A spraying drone stands on two runners, one on each side. Measure from the runner's middle.

- Two feet hold it, at 130 mm to each side. Each is a sleeve 36 mm long, bored 16.4 mm, with a horizontal M3 cross bolt through its middle.
- Soft sleeves on the runner's outer ends, beyond the feet, touch the ground.
- Level hard landing: 215 N at each end.
- The drone must not tip forward or back on a 15° slope. Its centre of mass may be 460 mm up and 30 mm behind the middle.
- Wet ground, spray and stones.
- 240 a year.

On the slope the centre of mass moves 460 x tan 15° = 123 mm, plus the 30 mm it already lies off the middle. The runner must therefore reach at least 153 mm each way. I make it 486 mm long, 243 mm each way, which also leaves 95 mm beyond each foot for a soft sleeve.

The feet fix the diameter at 16 mm. A drawn 6061-T6 tube with a 1 mm wall is sawn, drilled and anodised.

If the whole 215 N acts at the very end, the tube bends at the foot's edge with 215 x 95 = 20.4 N m. On a section modulus of 166 mm³ that is 123 MPa, under half of the 276 MPa yield.

The two 3.4 mm holes lie 113 mm from the ends. They run horizontally, where vertical bending hardly stresses the wall.

The part in FreeCAD (millimetres):

```python
"""Skid: it runs along z from one end at z = 0, so its middle is at z = 243; x lies level, across the runner."""

import FreeCAD as App
import Part
from FreeCAD import Vector

CLEAR = {3: 3.4, 4: 4.5, 5: 5.5}  # clearance holes by thread
GEAR_D = 16
GEAR_WALL = 1
SKID_L = 486
LEG_Y = 130
SKID_CROSS_HOLES = [(SKID_L / 2 + side * LEG_Y, CLEAR[3], "X") for side in (-1, 1)]
d = GEAR_D
wall = GEAR_WALL
length = SKID_L
holes = SKID_CROSS_HOLES

piece = Part.makeCylinder(d / 2, length)
piece = piece.cut(Part.makeCylinder(d / 2 - wall, length))
for z, size, axis in holes:
    direction = Vector(1, 0, 0) if axis == "X" else Vector(0, 1, 0)
    piece = piece.cut(Part.makeCylinder(size / 2, 2 * d, Vector(0, 0, z) - direction * d, direction))

result = piece
Part.show(result)
```
